The fitter's control panel on a rack vehicle needs a housing, 150 a year. It covers a 7 inch touch screen that is fixed to the vehicle's wall. From the panel's centre, seen from the front, the visible area of 152 x 88 mm is centred 35 mm left and 2 mm up, and its glass stands 63 mm from the wall. The housing also carries six 16 mm push buttons with 18.6 mm bezels, two USB sockets (opening 16 x 8 mm, M3 screws 29 mm apart) and an M16 round connector. Brackets hold it at both sides, their faces 252 mm apart, with M4 screws 17 mm from the wall at heights ±19 and ±57 mm. There is room for 170 mm of height and 75 mm from the wall. Expect knocks, dust and firm fingers.

This is an open-backed box, 252 x 152 x 65.5 mm over all, cut by laser from 2 mm aluminium 5052-H32, which bends without cracking at a 2 mm inside radius. All four sides fold back from the front, so it needs no separate frame. The sides stop 0.5 mm short of the wall, so the brackets set its position and not an uneven plate.

The front lies 1 mm ahead of the glass, and its window matches the visible area. The controls share the strip to the right. The buttons stand in two columns 20 mm apart and three rows 22 mm apart, so their bezels do not touch. The two USB sockets sit above them. The connector goes low in the right side, where its cable does not hang across the screen.

The left and right sides have four 5.4 mm holes each for M4 self-clinching nuts, so the bracket screws go in from outside and the back can stay against the wall.

The part in FreeCAD (millimetres):

```python
"""Panel case, drawn face down: the origin is the middle of the front's outer face, x runs to the left as seen from the front, y up and z to the wall.

PANEL_Z, SCREEN_Z, BUTTON_Z, USB_Z and the second number of SOCKET_AT are heights on the vehicle, where the panel's centre lies at 102.
HALF_L and the first number of SOCKET_AT are distances from the vehicle's middle, to the wall's face and to the connector.
"""

import FreeCAD as App
import Part
from FreeCAD import Vector

HALF_L = 550
PANEL, PANEL_Z, SHEET_T, SHEET_R = (252, 152, 66), 102, 2, 2
SCREEN, SCREEN_X, SCREEN_Z = (152, 88), -35, 104
BUTTON_X, BUTTON_Z, BUTTON_D = (89, 109), (134, 112, 90), 16
USB_X, USB_Z, USB, USB_SCREWS = 97, (167, 152), (16, 8), 29
BRACKET_SIDE = (-57, -19, 19, 57)
BRACKET_SIDE_Y = 17
SOCKET_AT = (596, 44)
CLINCH = {3: (4.2, 6.3, 1.5), 4: (5.4, 7.9, 2)}  # hole, body and height of self-clinching nuts
SIDES = (-1, 1)
X, Y, Z = Vector(1, 0, 0), Vector(0, 1, 0), Vector(0, 0, 1)


def rod(d, start, end):
    way = Vector(*end) - Vector(*start)
    return Part.makeCylinder(d / 2, way.Length, Vector(*start), way)


def window(x, y, width, height, r):
    """A block with rounded corners, as thick as the sheet, centred on (x, y)."""
    block = Part.makeBox(width, height, SHEET_T, Vector(x - width / 2, y - height / 2, 0))
    corners = [e for e in block.Edges if e.BoundBox.ZLength > SHEET_T / 2]
    return block.makeFillet(r, corners)


def flange(at, out, width, height, t=SHEET_T, r=SHEET_R, wider=0):
    """Bends a leg up from the sheet's edge at (x, y), facing out; height is taken from the sheet's underside."""
    edge = App.Placement(Vector(*at, 0), App.Rotation(out, Z.cross(out), Z, "ZXY"))
    points = [Vector(0, y * width / 2, z) for y, z in ((-1, 0), (1, 0), (1, t), (-1, t), (-1, 0))]
    bend = Part.Face(Part.makePolygon(points)).revolve(Vector(0, 0, r + t), -Y, 90)
    leg = Part.makeBox(t, width + 2 * wider, height - r - t, Vector(r, -width / 2 - wider, r + t))
    return [shape.transformed(edge.toMatrix()) for shape in (bend, leg)]


BEND = SHEET_T + SHEET_R


def on_panel(x, z):
    """A point of the front, in the flat of the panel case, which is drawn face down."""
    return -x, z - PANEL_Z


PANEL_HOLES = [
    rod(CLINCH[4][0], (s * PANEL[0] / 2, z, PANEL[2] - BRACKET_SIDE_Y), (s * (PANEL[0] / 2 - SHEET_T), z, PANEL[2] - BRACKET_SIDE_Y))
    for s in SIDES
    for z in BRACKET_SIDE
]

w, h, deep = PANEL[0] - 2 * BEND, PANEL[1] - 2 * BEND, PANEL[2] - 0.5

openings = [window(*on_panel(SCREEN_X, SCREEN_Z), *SCREEN, 1.5)]
for x, y in [on_panel(x, z) for x in BUTTON_X for z in BUTTON_Z]:
    openings.append(Part.makeCylinder(BUTTON_D / 2 + 0.1, SHEET_T, Vector(x, y, 0)))
for x, y in [on_panel(USB_X, z) for z in USB_Z]:
    openings.append(window(x, y, *USB, 1))
    for s in SIDES:
        openings.append(Part.makeCylinder(1.7, SHEET_T, Vector(x + s * USB_SCREWS / 2, y, 0)))
sheet = Part.makeBox(w, h, SHEET_T, Vector(-w / 2, -h / 2, 0)).cut(openings)

flanges = []
for s in SIDES:
    flanges += flange((s * w / 2, 0), X * s, h, deep, wider=SHEET_R - 0.5)
    flanges += flange((0, s * h / 2), Y * s, w, deep, wider=BEND)
case = sheet.multiFuse(flanges).removeSplitter()

socket = (SOCKET_AT[1] - PANEL_Z, HALF_L + PANEL[2] - SOCKET_AT[0])
case = case.cut([rod(16.2, (-PANEL[0] / 2, *socket), (SHEET_T - PANEL[0] / 2, *socket))] + PANEL_HOLES)

result = case
Part.show(result)
```
